The front half of a toy robot's right forearm holds the elbow joint at one end and the fist at the other. Datum: elbow axis, which lies in the seam; u outward, v up the arm, h forward; mm.

- Knuckle at u = 0: a disc 20.8 across and 7 wide, with 6 mm trunnions that end at u = +/-5.6. A rubber ring, 1.5 thick, sits on each trunnion in a recess 1.05 deep and must be squeezed by about 0.25 for friction.
- The knuckle has a lug, 3.2 across, centred 12.5 from the axis. Stop it when it stands 40 degrees forward of straight down the forearm.
- The upper arm ends 11.3 from the axis.
- Fist: a 10 x 10 neck centred at u = -2 passes the end at v = -54. Its flange, 15 x 14, lies at v = -52.2 to -50.2.
- An arm guard lies flat at u = 11, with 3 mm pegs on the seam at v = -26 and -42.
- 10 N at the fist, 80 from the axis. The rear half takes the heads of 2.6 x 8 tapping screws, 2.6 behind the seam, and has sockets 1 deep for the ends of this half's 5.2 mm bosses.
- 60,000 a year.

With its bearings split along the seam, the forearm simply closes round knuckle and fist, and no pin is needed. Each half is an ABS moulding with 1.6 mm walls.

The barrel round the elbow is 21 mm across, which leaves 0.8 mm to the upper arm. Inside it, two cheeks stand 3.7 mm from the middle. They leave 0.2 mm beside the knuckle and 1.25 mm for each 1.5 mm ring, so the rings brake the joint. The trunnions lie in half-round seats of 6.25 mm.

The lug meets its stop 9.6 mm below the axis, so a fist pushed with 10 N loads it with 10 x 80 / 9.6 = 83 N. A rib 3 mm thick takes it; it ends 9.6 mm from the seam, where the lug arrives at 40 degrees.

Two screw bosses flank the knuckle and hold the split bearings shut, and a third stands nearer the wrist. The wrist's opening has 0.1 mm of play round the neck, and half-round notches in the outer rim take the guard's pegs.

CAD program (FreeCAD, mm):

```python
"""Right front forearm.

It is drawn as the left one, with u outward along +X, and mirrored at the end: in the result outward is -X, up the arm +Y and forward +Z."""

import math
import FreeCAD as App
import Part
from FreeCAD import Vector

WALL = 1.6
DRAFT = 1.5
RIB_DRAFT = 0.6
RELIEF = 0.5  # height of raised and sunk panels
BELOW, ABOVE = -2, 75  # where forms and cutters begin and end along the pull
PILOT_D, PILOT_DEPTH = 2.1, 16
BOSS_D = 5.2
SPIGOT = 1.0
PEG_D = 3


def polar(radius, angle, centre=(0, 0)):
    return centre[0] + radius * math.cos(math.radians(angle)), centre[1] + radius * math.sin(math.radians(angle))


def rect(u0, v0, u1, v1):
    return [(u0, v0), (u1, v0), (u1, v1), (u0, v1)]


def sides(outline):
    """Each side's first corner and outward normal."""
    ends = list(zip(outline, outline[1:] + outline[:1]))
    turn = math.copysign(1, sum(a[0] * b[1] - a[1] * b[0] for a, b in ends))
    return [(a, (turn * (b[1] - a[1]) / math.dist(a, b), turn * (a[0] - b[0]) / math.dist(a, b))) for a, b in ends]


def strip(path, width):
    """The outline of a line of that width along an open path."""
    normals = [((b[1] - a[1]) / math.dist(a, b), (a[0] - b[0]) / math.dist(a, b)) for a, b in zip(path, path[1:])]
    mitres = [[(m[k] + n[k]) / (1 + dot(m, n)) * width / 2 for k in (0, 1)]
              for m, n in zip(normals[:1] + normals, normals + normals[-1:])]
    left = [(p[0] + m[0], p[1] + m[1]) for p, m in zip(path, mitres)]
    right = [(p[0] - m[0], p[1] - m[1]) for p, m in zip(path, mitres)]
    return left + right[::-1]


def dot(a, b):
    return sum(p * q for p, q in zip(a, b))


def lean(angle):
    return math.tan(math.radians(angle))


def polygon(points):
    return Part.Face(Part.makePolygon(points + points[:1]))


def prism(outline, h0=BELOW, h1=ABOVE):
    """An extrusion from h0 to h1."""
    return polygon([Vector(u, v, h0) for u, v in outline]).extrude(Vector(0, 0, h1 - h0))


def rod(at, d, h0, h1, draft):
    """A round pin from h0, where it is d across, to h1; with draft it narrows on its way."""
    return Part.makeCone(d / 2, d / 2 - (h1 - h0) * lean(draft), h1 - h0, Vector(at[0], at[1], h0))


def facet(a, b, c):
    """The upward face through three points (u, v, h), as normal and distance."""
    normal = (b - a).cross(c - a)
    normal.normalize()
    if normal.z < 0:
        normal = normal * -1
    return normal, normal.dot(a)


def along_u(*profile):
    return [facet(Vector(u0, 0, h0), Vector(u1, 0, h1), Vector(u1, 1, h1))
            for (u0, h0), (u1, h1) in zip(profile, profile[1:])]


def along_v(*profile):
    return [facet(Vector(0, v0, h0), Vector(0, v1, h1), Vector(1, v1, h1))
            for (v0, h0), (v1, h1) in zip(profile, profile[1:])]


def block(outline, roofs, inset=0.0, draft=DRAFT, bottom=BELOW):
    """A convex outline, extruded with draft up to its roof faces; the outline holds at height 0."""
    cos, sin = math.cos(math.radians(draft)), math.sin(math.radians(draft))
    walls = [(Vector(n[0] * cos, n[1] * cos, sin), dot(n, p) * cos) for p, n in sides(outline)]
    solid = Part.makeBox(200, 200, 100, Vector(-100, -100, bottom))
    for normal, distance in walls + roofs:
        beyond = Part.makeBox(600, 600, 300, Vector(-300, -300, 0))
        place = App.Placement(normal * (distance - inset), App.Rotation(Vector(0, 0, 1), normal))
        solid = solid.cut(beyond.transformed(place.toMatrix()))
    return solid.Solids[0]


def barrel(a, b, d, inset=0.0, bevel=0.0, draft=DRAFT):
    """A cylinder along u from a to b whose axis lies in the parting plane; its ends lean in for draft."""
    length, r, slope = b[0] - a[0], d / 2 - inset, lean(draft)
    bevel = max(bevel - 0.6 * inset, 0)
    if bevel:
        end = [(0, inset - 0.3), (r - bevel - 0.3, inset - 0.3), (r, inset + bevel)]
    else:
        end = [(0, inset - 0.3), (r, inset - 0.3)]
    profile = end + [(x, length - t) for x, t in end[::-1]]
    solid = polygon([Vector(a[0] + t, a[1], -x) for x, t in profile]).revolve(Vector(a[0], a[1], 0), Vector(1, 0, 0), 360)
    ends = [(inset + h * slope, h) for h in (BELOW + 0.2, r + 1)]
    wedge = polygon([Vector(a[0] + t, a[1] - r - 1, h) for t, h in ends + [(length - t, h) for t, h in ends[::-1]]])
    return solid.common(wedge.extrude(Vector(0, 2 * r + 2, 0)))


def rib(outline, h):
    """A rib whose tip has this outline at height h."""
    return block(outline, [], draft=-RIB_DRAFT, bottom=0).translated(Vector(0, 0, h))


ELBOW_RANGE = 80
BARREL_D, BARREL_L, KNUCKLE_W = 21, 30, 7
TRUNNION_D, TRUNNION_END = 6, 5.6
ELBOW_LUG_R, ELBOW_LUG_D = 12.5, 3.2
FOREARM_SCREWS = [(-10.6, -0.5), (10.6, -0.5), (2, -40)]
FOREARM_OUT, FOREARM_DISC, WRIST = 11, -26.3, -54
FOREARM_EDGE = 1.5
GUARD_PEGS = (-26, -42)
FIST_SEAM = -2
WRIST_W = 10
WRIST_H = 5


def body(inset):
    """The forearm's body with all its faces moved inward by inset and its edges rounded."""
    outline = [(-12.5, -3), (FOREARM_OUT, -3), (FOREARM_OUT, WRIST), (-10, WRIST), (-13.8, -47), (-14, -24)]
    roofs = along_v((-54, 12.3), (-47, 14.8), (-26, 15.5), (-11, 12.8), (-4, 9.6)) + along_u((-14, 10), (-6, 16.5))
    radius = FOREARM_EDGE - inset if FOREARM_EDGE - inset > 0.25 else 0
    solid = block(outline, roofs, inset + radius)
    return solid.makeOffsetShape(radius, 1e-4, True) if radius else solid


def forms(inset):
    """Body, elbow barrel and disc with all their faces moved inward by inset."""
    return [body(inset),
            barrel((-BARREL_L / 2, 0), (BARREL_L / 2, 0), BARREL_D, inset, bevel=1),
            barrel((-15.2, FOREARM_DISC), (-4, FOREARM_DISC), 23, inset, bevel=1.5)]


# the skin with its raised and sunk panels
skin, elbow, disc = forms(0)
skin = skin.cut(prism([(-5.5, -16.5), (1, -17.5), (-0.5, -25)]).cut(body(RELIEF)))
cover = body(-RELIEF)
raised = [prism(outline).common(cover) for outline in (
    strip([(-9, -13), (4, -15), (-1, -44)], 2),
    strip([(7.5, -14), (6.5, -46), (-7, -46)], 1.8),
    [(-4.5, -24), (-2, -29), (-4.5, -35), (-7, -29)])]
trim = [barrel((-16.3, FOREARM_DISC), (-13, FOREARM_DISC), 16, bevel=0.4),
        barrel((-17.2, FOREARM_DISC), (-13, FOREARM_DISC), 12, bevel=0.4)]

# hollowed to an even wall, open at the parting plane
hollow = forms(WALL)
half = skin.multiFuse(raised + [elbow, disc] + trim)
half = half.cut([Part.makeBox(200, 200, 60, Vector(-100, -100, -60))] + hollow)

# cheeks and stop for the knuckle
slot, stop = KNUCKLE_W / 2 + 0.2, polar(ELBOW_LUG_R, ELBOW_RANGE / 2)
ribs = [rib(rect(slot - 0.3, -7, slot + 1.4, BARREL_D / 2), 0),
        rib(rect(-slot - 1.4, -7, -slot + 0.3, BARREL_D / 2), 0),
        rib(rect(-1.5, -stop[0] - 1.5, 1.5, -stop[0] + 1.5), stop[1] + ELBOW_LUG_D / 2)]

# bosses, and webs that join them to the wall beside them
ribs += [rib(strip([at, polar(5, angle, at)], 4.4), 0) for at, angle in ((FOREARM_SCREWS[0], 180), (FOREARM_SCREWS[1], 0))]
ribs += [rod(at, BOSS_D, -SPIGOT, ABOVE, -RIB_DRAFT) for at in FOREARM_SCREWS]

# each ends in the wall
first, *others = forms(WALL / 2)
room = first.multiFuse(others)
half = half.multiFuse([item.common(room) for item in ribs])

# the knuckle's slot, its bearings, the wrist's opening and the guard's peg holes
openings = [barrel((-slot - 0.03, 0), (slot + 0.03, 0), BARREL_D + 0.3, draft=RIB_DRAFT),
            barrel((-TRUNNION_END - 0.2, 0), (TRUNNION_END + 0.2, 0), TRUNNION_D + 0.25),
            block(rect(FIST_SEAM - WRIST_H - 0.1, WRIST - 1, FIST_SEAM + WRIST_H + 0.1, WRIST + 3),
                  [(Vector(0, 0, 1), WRIST_W / 2 + 0.1)], draft=RIB_DRAFT)]
openings += [barrel((FOREARM_OUT - 3, v), (FOREARM_OUT + 1, v), PEG_D + 0.1) for v in GUARD_PEGS]

# pilot holes, cored down to the wall or to depth; they narrow to PILOT_D within 3 mm
for at in FOREARM_SCREWS:
    line = Part.makeLine(Vector(at[0], at[1], 0), Vector(at[0], at[1], ABOVE))
    roof = max(vertex.Z for form in hollow for vertex in line.common(form).Vertexes)
    end = min(-SPIGOT + PILOT_DEPTH, roof - 0.1)
    openings.append(rod(at, PILOT_D + 7 * lean(RIB_DRAFT), -SPIGOT - 0.5, end, RIB_DRAFT))

half = half.cut(openings).removeSplitter()

result = half.mirror(Vector(0, 0, 0), Vector(1, 0, 0))
Part.show(result)
```
